Inside the open case of a miniature grand piano, viewers expect to see the iron frame over the soundboard. This part shows it, and it also carries the foot of the stick that holds the lid up.

Take x from the key end, y from the middle towards the straight side, and z from the top of the ledge it rests on. The ledge is 2 mm wide and runs round the case's inner wall. That wall is at x = 20.5 in front, y = ±50.5 at the sides and x = 143.5 at the tail, with a hollow curve on the negative side; take over its plan.

A music shelf covers the front as far as x = 42.7, with its underside at z = 6.4. The stick's foot is 4 mm in diameter, centred at (57.2, -47, 6), and leans 37.5° from vertical towards positive y. It presses with up to 11.5 N along its axis. We need 60 a year, for dry rooms.

A thin, wide plate wants to warp, so the bars that make it look like a piano frame also stiffen it. The deck is 2 mm thick, with four slanting bars and a brace, 3 mm wide and 4 mm high. Their tops reach z = 6 and pass 0.4 mm under the shelf.

It is a resin print, standing on its straight front edge, which the shelf hides. The outline keeps 0.5 mm of play to the wall, so 1.5 mm still rests on the ledge.

The stick stands in a step, 8 mm square, whose top is bevelled square to the stick's axis where the stick enters. Its socket is 4.4 mm across and 3.5 mm deep, with a flat floor that takes the 11.5 N directly, so the glue only keeps the foot in place. The step thins to about 1.2 mm at one corner of the socket, where the glued foot supports it.

The model, in OpenSCAD:

```openscad
// Frame; x and y as in the brief, but z = 0 is the top of the deck, 2 mm above the ledge.

$fn = 96;

GAP = 0.2;
DECK_PLAY = 0.5;
CASE_H = 33;
HALF_W = 54;
LENGTH = 147;
WALL = 3.5;
SEAM_X = 20.5;
CORNER_X = 62.5;
TAIL_R = 38;
HIP_R = 34;
HIP_ANGLE = 80;
HIP_RUN = 13;
DECK_TOP = 24;
DECK_T = 2;
BARS = 4;
BAR_X = 25;
BAR_Y = 47;
BAR_PITCH = 22;
BAR_SKEW = 14;
// size of the bars, which start under the shelf, and the two ends of the brace
BAR_L = 118;
BAR_W = 3;
BAR_H = 4;
BAR_EDGE = 1;
BRACE = [[48, 19.5], [90, 31]];
LID_ANGLE = 35;
LID_LAND = 1.2;
PROP_X = 57.2;
PROP_Y = -47;
PROP_LEAN = 37.5;
PROP_BASE_R = 2;
// depth of its tip and its foot, and the step on the frame
PROP_SEAT = 3;
PROP_SOCKET = 3.5;
STEP_W = 8;
STEP_H = 8;
BAR_TOP = DECK_TOP + BAR_H;
LID_Y = HALF_W - LID_LAND;
PROP_TO_LID = (CASE_H - BAR_TOP) * cos(LID_ANGLE) + (LID_Y - PROP_Y) * sin(LID_ANGLE);
PROP_L = PROP_TO_LID / cos(PROP_LEAN - LID_ANGLE) + PROP_SEAT;
EPS = 0.01;

function arc(centre, r, from, to, steps = 48) =
    [for (i = [0:steps]) let (a = from + (to - from) * i / steps) centre + r * [cos(a), sin(a)]];

// Plan of the case from x = front to the tail, grown or shrunk all round.
module wing(front, grow) {
    c = cos(HIP_ANGLE);
    s = sin(HIP_ANGLE);
    tail_y = HALF_W - TAIL_R;
    corner = [CORNER_X, -HALF_W];

    // hollow flank, tangent to the straight run behind the hip
    flank = [LENGTH - HIP_R + HIP_R * c - HIP_RUN * s, tail_y - HIP_R * s - HIP_RUN * c];
    chord = corner - flank;
    flank_r = chord * chord / (2 * (c * chord.x - s * chord.y));
    flank_c = flank + flank_r * [c, -s];
    to_corner = corner - flank_c;

    offset(r = grow)
        polygon(concat(
            [[front, -HALF_W], [front, HALF_W]],
            arc([LENGTH - TAIL_R, tail_y], TAIL_R, 90, 0),
            arc([LENGTH - HIP_R, tail_y], HIP_R, 0, -HIP_ANGLE),
            arc(flank_c, flank_r, 180 - HIP_ANGLE, atan2(to_corner.y, to_corner.x))
        ));
}

module deck() {
    wing(SEAM_X - WALL, -WALL - DECK_PLAY);
}

module at_foot() {
    translate([PROP_X, PROP_Y, BAR_TOP - DECK_TOP])
        rotate([-PROP_LEAN, 0, 0])
            children();
}

// step with a slanting socket, on whose floor the prop stands
module step() {
    difference() {
        translate([PROP_X - STEP_W / 2, DECK_PLAY + WALL - HALF_W - EPS, -EPS])
            cube([STEP_W, STEP_W + EPS, STEP_H + EPS]);
        at_foot()
            translate([-2 * STEP_W, -2 * STEP_W, PROP_SOCKET])
                cube(4 * STEP_W);
        at_foot()
            cylinder(r = PROP_BASE_R + GAP, h = PROP_L);
    }
}

// upright section with rounded top edges, sunk a little into the deck
module crown(width) {
    hull() {
        translate([-width / 2, -EPS])
            square([width, BAR_H - BAR_EDGE + EPS]);
        for (side = [-1, 1])
            translate([side * (width / 2 - BAR_EDGE), BAR_H - BAR_EDGE])
                circle(r = BAR_EDGE);
    }
}

module bar() {
    intersection() {
        rotate([90, 0, 90])
            linear_extrude(height = BAR_L)
                crown(BAR_W);
        translate([BAR_L / 2, 0, 0])
            rotate([90, 0, 0])
                linear_extrude(height = 2 * BAR_W, center = true)
                    crown(BAR_L);
    }
}

module brace() {
    hull()
        for (end = BRACE)
            translate([end.x, end.y, 0])
                rotate_extrude()
                    intersection() {
                        crown(BAR_W);
                        translate([0, -BAR_H])
                            square([BAR_W, 3 * BAR_H]);
                    }
}

// bars and the brace between the two longest
module bars() {
    brace();
    for (k = [0:BARS - 1])
        translate([BAR_X, BAR_Y - k * BAR_PITCH, 0])
            rotate([0, 0, -BAR_SKEW])
                bar();
}

module frame() {
    intersection() {
        translate([0, 0, -DECK_T])
            linear_extrude(height = DECK_T + STEP_H + EPS)
                deck();
        union() {
            translate([0, -HALF_W, -DECK_T - EPS])
                cube([LENGTH, 2 * HALF_W, DECK_T + EPS]);
            bars();
            step();
        }
    }
}

frame();
```
